- Carries a small servomotor inside a robot's elbow and lets its belt be tightened.
- Datum: motor axis and flange face (z = 0, toward the shaft); +x points away from the driven pulley.
- Motor: 40 mm square, Ø30 pilot, four M3 on Ø46 at 45°.
- Bulkhead: flat wall at z = 26. M3 screws come through it at (−8.5, ±21), in holes that allow ±0.75 mm of shift.
- Driven pulley on x = −37.2: radius 18.5 from z = 16 to 24, with a hub of radius 17.5 from z = 7.5. The belt runs from it to the motor's pulley, of radius 14.
- An M3 draw screw comes from +x, at y = 0 and z = 3.
- The housing's wall slopes in close past the motor's two outer corners, more so farther forward.
- Belt pull from torque: about 40 N, plus pretension.
- 1,500 a year, clean and dry.

The motor's face lies 26 mm short of the wall that must hold it, and the belt runs in between. A flat plate on loose spacers would tilt under the belt's pull. I mill plate and legs in one piece from 6061-T6 bar.

- The plate is 6 mm thick, with a bored seat for the motor's pilot.
- Two legs, 20 mm long and about 12 × 8 mm, stand astride the belt with 35 mm between them. The belt passes between them with about 1.5 mm to spare on each side.
- The legs are tapped M3 at their ends. The oversize holes in the wall give the take-up.
- A thread in the middle of the outer edge takes the draw screw, which pulls the motor straight away from the driven pulley.
- At the two outer corners the front face is sunk by 1 mm, because the housing closes in there.

The model, in CadQuery:

```python
"""A4 motor plate."""

import math
import cadquery as cq

M100_PILOT = 30
M100_BOLT_PCD, M100_BOLT_M, M100_BOLT_COUNT = 46, 3, 4
A4_PLATE_HALF, A4_PLATE_T = [(20, 6), (19, 20), (-3, 20), (-7, 25.5), (-15, 25.5), (-20, 21)], 6
A4_RELIEF_D, A4_RELIEF_H = 12, 1  # the plate's outer corners are cut back and sunk, so that they travel clear of the housing's sloping wall
A4_LEG_L = 20
A4_LEG_START = -16.5
A4_LEG_END = -4.5
A4_LEG_GAP = 35
A4_FEET = [(-8.5, -21), (-8.5, 21)]


def polar(radius, angle):
    return radius * math.cos(math.radians(angle)), radius * math.sin(math.radians(angle))


def bolt_ring(pcd, angles):
    return [polar(pcd / 2, a) for a in angles]


PITCH = {2.5: 0.45, 3: 0.5, 4: 0.7, 5: 0.8, 6: 1, 8: 1.25, 10: 1.5}
LEAD_IN = 0.4


def tap(size, depth):
    """The metal that a tapped hole takes away, down from the origin."""
    r = size / 2
    core = r - PITCH[size] / 2
    drilled = depth + 4 * (r - core)
    return (
        cq.Workplane("XZ")
        .polyline([(0, 0), (r, 0), (r, -depth), (core, -depth), (core, -drilled), (0, -drilled - 0.6 * core)])
        .close()
        .revolve(360, (0, 0, 0), (0, 1, 0))
    )


def at_waist(edge):
    return math.isclose(edge.Center().x, A4_PLATE_HALF[2][0], abs_tol=1e-4)


A4_PLATE_H = A4_PLATE_T + A4_LEG_L

plate = (
    cq.Workplane("XY")
    .polyline(A4_PLATE_HALF + [(x, -y) for x, y in A4_PLATE_HALF[::-1]])
    .close()
    .extrude(A4_PLATE_H)
)
plate = plate.edges("|Z").filter(lambda e: not at_waist(e)).fillet(4)
plate = plate.edges("|Z").filter(at_waist).fillet(7)

# belt way, pulley room, way past the clamp hub
above = cq.Workplane("XY", origin=(0, 0, A4_PLATE_T))
for x, width, height in [(-14, 36, A4_LEG_GAP), (A4_LEG_END + 16, 32, 62), (A4_LEG_START - 8, 16, 66)]:
    plate = plate.cut(above.center(x, 0).rect(width, height).extrude(A4_LEG_L + 1))

# corner relief
plate = plate.cut(
    cq.Workplane("XY", origin=(0, 0, A4_PLATE_T))
    .pushPoints(bolt_ring(M100_BOLT_PCD, (-45, 45)))
    .circle(A4_RELIEF_D / 2)
    .extrude(-A4_RELIEF_H)
)

# foot screws
for x, y in A4_FEET:
    plate = plate.cut(tap(3, 10).translate((x, y, A4_PLATE_H)))

# motor pilot
pilot_r = M100_PILOT / 2
plate = plate.cut(
    cq.Workplane("XZ")
    .polyline([
        (0, 0),
        (pilot_r + LEAD_IN, 0),
        (pilot_r, LEAD_IN),
        (pilot_r, A4_PLATE_T + 0.5),
        (0, A4_PLATE_T + 0.5),
    ])
    .close()
    .revolve(360, (0, 0, 0), (0, 1, 0))
)

# motor screws
motor_screw = tap(M100_BOLT_M, A4_PLATE_T + 1).rotate((0, 0, 0), (1, 0, 0), 180)
for x, y in bolt_ring(M100_BOLT_PCD, [360 * (k + 0.5) / M100_BOLT_COUNT for k in range(M100_BOLT_COUNT)]):
    plate = plate.cut(motor_screw.translate((x, y, 0)))

# tension screw
plate = plate.cut(
    tap(3, 6.5).rotate((0, 0, 0), (0, 1, 0), 90).translate((A4_PLATE_HALF[0][0], 0, A4_PLATE_T / 2))
)

result = plate
```
